Please design the rear half of the left forearm's cover for a running humanoid. It works outdoors and is knocked when the robot falls. Make 40 a year.

Dimensions start at the elbow axis; x forward, y outward, z up, arm hanging.
- Elbow drum: radius 29.5 mm, axis along y. The forearm's frame starts beside it as a plate between y = 24 and 31.
- Frame: rear face at x = -18, with M3 threads at (y, z) = (25.5, -38) and (20, -48). From z = -67 down to the wrist actuator it is a strut, from x = -8 to 4.5 and y = 10.5 to 22.
- Wrist actuator: 38 mm diameter, from z = -82 to -122, on a 40 mm round plate that reaches up to z = -78.
- Wrist shaft: 11 mm diameter, below the actuator, on the z axis. A sideways knock on the hand bends it.
- Hand: starts at z = -190 and turns 90° each way.
- Front half: meets this one at x = -3. Its 2.2 mm tapping screws come from the front at (y, z) = (-17, -58), (-13, -165) and (13, -165).

The cover has to swell outward over the frame's plate at the elbow and still end round at the wrist. Powder-printed PA12 takes that lopsided shape without a tool; the wall is 2.2 mm.

Near the elbow the section is shifted 8.5 mm outward. At z = -189 it has become a 36 mm circle on the hand's axis, so the outline stays even as the hand turns, with a 1 mm gap.

This half is fixed first, by two M3 screws from behind into the frame. It also holds the pilot holes for the front half's three screws.

Two ribs, each 2 mm thick, steady it. One fits round the actuator's plate and the frame's strut at z = -80. The other, at z = -184, leaves 0.3 mm round the 11 mm shaft: free in normal use, but when the hand is knocked the shaft leans on the cover, which relieves the actuator's bearing. Round the elbow the edge is cut to 30.2 mm radius, 0.7 mm clear of the drum.

The model, in CadQuery:

```python
"""Left forearm back."""

import math
import cadquery as cq

WALL = 2.2
SEAM = 0.3
FOREARM_ROWS = [(-189, -18, 18, 18, 2), (-130, -23, 23, 23, 2), (-80, -26, 26, 26, 2.2, 1), (-50, -28, 18.5, 28, 2.8, 5), (-30, -27, 10.5, 28, 3.5, 8), (-12, -25, 5, 28, 3.5, 8.5)]
CLEARANCE = 3.4
ELBOW_Y = 24
ELBOW_DRUM = 29.5
ELBOW_PLATE = 7
WRIST_SHAFT = 11
SPLIT = -3
SCREW = 2.2
SCREWS = [(-17, -58), (-13, -165), (13, -165)]
RIBS = [(-80, (-20, 20, -20, 22)), (-184, (-WRIST_SHAFT / 2, WRIST_SHAFT / 2) * 2)]
ANCHOR_X = -18
ANCHORS = [(25.5, -38), (20, -48)]
SHELL_SCREW = 8  # length


def evened(rows):
    """Rows at even steps on curves that pass through the given ones without overshoot."""
    steps = [math.hypot(b[0] - a[0], max(abs(v - u) for u, v in zip(a[1:4], b[1:4]))) for a, b in zip(rows, rows[1:])]
    rates = [[(v - u) / h for u, v in zip(a, b)] for a, b, h in zip(rows, rows[1:], steps)]
    slopes = [rates[0], *([2 * p * q / (p + q) if p * q > 0 else 0 for p, q in zip(a, b)] for a, b in zip(rates, rates[1:])), rates[-1]]
    out, count = [], 2 * len(rows) + 4
    for i in range(count):
        s, k = i * sum(steps) / (count - 1), 0
        while k < len(steps) - 1 and s > steps[k]:
            s, k = s - steps[k], k + 1
        t, h = s / steps[k], steps[k]
        out.append([(1 + 2 * t) * (1 - t) ** 2 * a + t * (1 - t) ** 2 * h * p + t * t * (3 - 2 * t) * b + t * t * (t - 1) * h * q
                    for a, b, p, q in zip(rows[k], rows[k + 1], slopes[k], slopes[k + 1])])
    return out


def skin(rows, wall=0.0):
    """The smooth body through the rows or, with a wall, the room inside it, which runs out past each end."""
    rows = evened([(*row, 0)[:6] for row in rows])
    if wall:
        near = [(rows[max(k - 1, 0)], rows[min(k + 1, len(rows) - 1)]) for k in range(len(rows))]
        moved = []
        for row, (a, b) in zip(rows, near):
            grow = [way * (b[i] - a[i]) / (b[0] - a[0]) for i, way in ((1, -1), (2, 1), (3, 1))]
            steep = sum(grow) / 3
            slide = wall * steep / math.hypot(1, steep)
            back, front, side = (wall * math.hypot(1, g) - g * slide for g in grow)
            moved.append([row[0] + slide, row[1] + back, row[2] - front, max(row[3] - side, 1.5), *row[4:]])
        moved[0][0] = rows[0][0] - 0.5
        moved[-1][0] = rows[-1][0] + 0.5
        rows = moved
    wires = []
    for z, back, front, half, n, shift in rows:
        points = []
        for k in range(24):
            c, s = math.cos(math.radians(195 + 15 * k)), math.sin(math.radians(195 + 15 * k))
            r = (abs(c) ** n + abs(s) ** n) ** (-1 / n)
            points.append(cq.Vector((back + front) / 2 + (front - back) / 2 * r * c, shift + half * r * s, z))
        edge = cq.Edge.makeSpline(points, periodic=True, parameters=list(range(25)))
        wires.append(cq.Wire.assembleEdges([edge]))
    return cq.Workplane(obj=cq.Solid.makeLoft(wires))


def rods(places, d, start, end):
    """Round bars along X, from start to end, at each (y, z)."""
    return cq.Workplane("YZ", origin=(start, 0, 0)).pushPoints(places).circle(d / 2).extrude(end - start)


body = skin(FOREARM_ROWS).cut(skin(FOREARM_ROWS, WALL))

# bosses and ribs, trimmed in the middle of the shell's wall
room = skin(FOREARM_ROWS, WALL / 2)
for z, (a, b, c, e) in RIBS:
    rib = (
        cq.Workplane("XY", origin=(0, 0, z - 1))
        .rect(100, 100)
        .moveTo((a + b) / 2, (c + e) / 2)
        .rect(b - a + 2 * SEAM, e - c + 2 * SEAM)
        .extrude(2)
    )
    body = body.union(room.intersect(rib))
body = body.union(room.intersect(rods(SCREWS, 2 * SCREW + 2.8, -120, 120)))
body = body.union(room.intersect(rods(ANCHORS, 8.6, ANCHOR_X, ANCHOR_X - 70)))

# anchor holes, with room for the screw heads
body = body.cut(rods(ANCHORS, CLEARANCE, ANCHOR_X, ANCHOR_X - 70))
body = body.cut(rods(ANCHORS, 6.2, ANCHOR_X - 3, ANCHOR_X - 70))

# screws that join the halves
seat = SPLIT + 2.5
body = body.cut(rods(SCREWS, SCREW + 0.4, seat, seat - 2.6))
body = body.cut(rods(SCREWS, 0.78 * SCREW, seat, seat - SHELL_SCREW - 1))

# elbow
body = body.cut(cq.Workplane("XZ").circle(ELBOW_DRUM + 0.7).extrude(60, both=True))
body = body.cut(
    cq.Workplane("XY")
    .box(26, ELBOW_Y + ELBOW_PLATE + SEAM - 20, 33, centered=False)
    .translate((-19, 20, -33))
)

# the back half, without the offcuts
body = body.cut(cq.Workplane("XY").box(500, 500, 500).translate((SPLIT + 250, 0, 0)))
result = cq.Workplane(obj=max(body.solids().vals(), key=lambda s: s.Volume()))
```
